Fingers in two facing rows of six reach under a 50 kg sack, 360 to 450 mm wide and up to 200 thick, and lift it off a roller table. Each finger is fixed to the inner faces of two level bars, 20 mm high, whose centres lie 90 and 190 mm below the claw's pivot; those faces are 264 mm from the middle between the rows, and a frame passes 32 mm above the pivot. The finger has to swing up through a 45 mm gap between rollers without tearing the sack, and may carry 100 N at its tip. Flour and fertilizer dust settle on it. With twelve on a machine, 1,200 are needed a year.

One rod with a single bend does the job: a shank along both bars, and a level tip under the sack. Fertilizer attacks paint and plain steel, so I use 304, which also welds to the bars.

A 16 mm rod leaves 14.5 mm to each side in the roller gap. With 100 N at the tip, 215 mm from the shank, the bend sees 21.5 N m, or 53 MPa.

The shank is 185 mm long. It starts 45 mm above the upper bar and runs 20 mm past the lower one, so the welds stay off the bend. The bend has a 35 mm radius on the centreline. The sack then lies 247 mm below the pivot, deep enough for 200 mm under the frame.

The 180 mm tip ends 41 mm short of the middle, so even the narrowest sack rests on both rows. Both ends are chamfered 3 mm to spare the sack.

CAD program (FreeCAD, mm):

```python
"""Claw finger. Hangs from the origin, which lies 35 mm lower than the claw's pivot, and its tip points toward -y."""

import FreeCAD as App
import Part
from FreeCAD import Vector

FINGER_D = 16
FINGER_SHANK = 185
FINGER_R = 35
FINGER_BEND = 90
FINGER_TIP = 180
FINGER_CHAMFER = 3

shank = Part.makeCylinder(FINGER_D / 2, FINGER_SHANK, Vector(0, 0, -FINGER_SHANK))
section = Part.Face(Part.Wire(Part.makeCircle(FINGER_D / 2, Vector(0, 0, -FINGER_SHANK))))
heel = section.revolve(Vector(0, -FINGER_R, -FINGER_SHANK), Vector(-1, 0, 0), FINGER_BEND)
tip = Part.makeCylinder(
    FINGER_D / 2, FINGER_TIP, Vector(0, -FINGER_R, -FINGER_SHANK - FINGER_R), Vector(0, -1, 0)
)
finger = shank.multiFuse([heel, tip]).removeSplitter()

end_edges = [
    e
    for e in finger.Edges
    if abs(e.CenterOfMass.z) < 0.01 or abs(e.CenterOfMass.y + FINGER_R + FINGER_TIP) < 0.01
]
finger = finger.makeChamfer(FINGER_CHAMFER, end_edges)

result = finger
Part.show(result)
```
